- Base of a hollow sheet-steel post that carries the sensor head of a driverless truck, 850 mm above.
- Datum: the post's centre line on top of the bridge plate below; y forward.
- The post's lower end is 190 mm wide and reaches from y −51 to +54.
- Bridge plate: x ±135, y −66 to +94, with four M10 threads at (±116, ±45) and a Ø64 cable opening in the middle.
- Cables for lidar, cameras, screen and lamps run down inside the post and through both plates.
- The head must not lean noticeably if someone pushes it with 300 N from any side.
- The post comes off for service with its screws reached from above.
- Under a plastic cover, dry; 300 a year.

A push of 300 N at 850 mm gives 255 N m at the foot. Fore and aft the screws are only 90 mm apart, so each of the two in tension takes 1.4 kN. They stand 21 mm outside the post's wall. Bending a strip about 42 mm wide, this gives 1,400 × 21 / (42 × 9.53² / 6) = 46 MPa in a 9.53 mm plate, well under mild steel's yield of 235 MPa. The strip gives 1,400 × 21³ / (3 × 210,000 × 42 × 9.53³ / 12) = 0.007 mm at the screws, which moves the head by 0.007 × 850 / 90 = 0.07 mm, too little to notice.

The plate is cut from mild steel, 266 × 129 mm, and stays inside the bridge's edges. It stands out 12 mm behind the post and 12 mm ahead of it, which leaves a ledge for the weld all round. At the sides it reaches further, so the four 11 mm holes lie clear of the post and a key reaches the screws from above.

The 64 mm opening matches the bridge's, so the cables meet no step. Corners are rounded to 10 mm. The plate is welded to the post and painted with it.

The model, in FreeCAD:

```python
"""Post foot, drawn in the truck's coordinates: z from the floor, y from the rear face. The post's datum lies at (0, 411, 1049.05)."""

import FreeCAD as App
import Part
from FreeCAD import Vector

SIDES = (1, -1)
T6 = 6.35
T10 = 9.53
T19 = 19.05
CLEAR = {3: 3.4, 4: 4.5, 5: 5.5, 6: 6.6, 8: 9, 10: 11, 12: 13.5, 16: 17.5}

BULKHEAD_TOP = 1030
POST_Y = (360, 462)
HEAD_Z = 1895
BRIDGE_TOP = BULKHEAD_TOP + T19
POST_Z = (BRIDGE_TOP + T10, HEAD_Z - T6)
POST_MID = sum(POST_Y) / 2
POST_SCREWS = [(s * 116, POST_MID + k * 45, POST_Z[0]) for s in SIDES for k in SIDES]


def frame(us, vs, radius, z, length):
    """An upright block with rounded corners."""
    block = Part.makeBox(us[1] - us[0], vs[1] - vs[0], length, Vector(us[0], vs[0], z))
    corners = [e for e in block.Edges if e.BoundBox.ZLength > length / 2]
    return block.makeFillet(radius, corners)


def holes(points, d, depth):
    """Cutters for holes that go down from the points."""
    return [Part.makeCylinder(d / 2, depth, Vector(x, y, z - depth)) for x, y, z in points]


foot = frame((-133, 133), (POST_Y[0] - 12, POST_Y[1] + 15), 10, BRIDGE_TOP, T10)
foot = foot.cut(holes([(0, POST_MID, POST_Z[0])], 64, T10))
foot = foot.cut(holes(POST_SCREWS, CLEAR[10], T10))

result = foot
Part.show(result)
```
